We want one base for all six brushless motors of a camera quadcopter, so 60,000 a year. It carries the stator and the rotor's bearings.

Measure from the mounting face, toward the rotor:

- Two bearings, 3.175 x 7.938 x 3.571, one flush with the face and one ending at 18.
- Stator: bore 10, starting at 6.5, 12 or 8 long. Its coils reach down to 4.9.
- Rotating can: 27.5 outside, starting at 5.
- M3 screws come through the mount from behind, at (±9.5, 0) and (0, ±8), and reach 3 to 4 past the face.
- Three leads, 1.8 across, leave side by side, midway between two screws.

The rotor pulls away from the face with 7.6 N, through the inner ring of the bearing at the face. Peak torque is 0.15 N m. Coils run hot.

Two bearings must share one axis, so this is a turned part. 6061-T6 cuts well and leads heat out of the stator. It is anodised.

The flange is 27.5 across and 4.5 thick: enough thread for the screws, yet 0.4 clear of the coils and 0.5 clear of the can. A tube of 9.96 takes the stator with 0.02 a side for adhesive, and a shoulder of 12 sets its height at 6.5.

Each bearing seat is 7.926, a press of 0.012, and ends at a shoulder where the bore narrows to 6.8. The shoulder behind the bearing at the face takes the 7.6 N. About 1 mm of tube wall remains round the far seat.

After turning, the flange is drilled and tapped for the four screws, gets three 5 mm air holes, and is slotted 6.35 wide for the leads.

CAD program (CadQuery, mm):

```python
"""Motor base."""

import math
import cadquery as cq

MOTOR_D = 27.5
MOTOR_HOLES = ((9.5, 0), (0, 8), (-9.5, 0), (0, -8))
BASE_T, TUBE_D, TUBE_H, TUBE_BORE, SHOULDER_D, STATOR_Z = 4.5, 10, 18, 6.8, 12, 6.5
BASE_VENT_D, BASE_VENT_R, LEAD_SLOT_W = 5, 10, 6.35
BEARING_D = 7.938
BEARING_W = 3.571
BEARING_SEAT_D = BEARING_D - 0.012
LEAD_IN = 0.3


def turned(*corners):
    """A round body from the corners of its half section: radius, height."""
    return cq.Workplane("XZ").polyline(corners).close().revolve(360, (0, 0, 0), (0, 1, 0))


def base_vents():
    return [(BASE_VENT_R * math.cos(math.radians(a)), BASE_VENT_R * math.sin(math.radians(a))) for a in (45, 225, 315)]


def motor_base_outside():
    """From the face to the tube's end: radius, height."""
    r, tube = MOTOR_D / 2, TUBE_D / 2 - 0.02
    return [(r - 0.5, 0), (r, 0.5), (r, BASE_T - 0.5), (r - 0.5, BASE_T), (SHOULDER_D / 2, BASE_T), (SHOULDER_D / 2, STATOR_Z), (tube, STATOR_Z), (tube, TUBE_H - LEAD_IN), (tube - LEAD_IN, TUBE_H)]


seat, c = BEARING_SEAT_D / 2, LEAD_IN
base = turned(*motor_base_outside(), (seat + c, TUBE_H), (seat, TUBE_H - c), (seat, TUBE_H - BEARING_W), (TUBE_BORE / 2, TUBE_H - BEARING_W), (TUBE_BORE / 2, BEARING_W), (seat, BEARING_W), (seat, c), (seat + c, 0))
holes = cq.Workplane("XY").pushPoints(MOTOR_HOLES).circle(1.5).extrude(BASE_T)
vents = cq.Workplane("XY").pushPoints(base_vents()).circle(BASE_VENT_D / 2).extrude(BASE_T)
lead_slot = (  # the leads' way out
    cq.Workplane("XY")
    .transformed(rotate=(0, 0, 135))
    .center(MOTOR_D / 2, 0)
    .slot2D(2 * (MOTOR_D / 2 - BASE_VENT_R) + LEAD_SLOT_W, LEAD_SLOT_W)
    .extrude(BASE_T)
)

result = base.cut(holes).cut(vents).cut(lead_slot)
```
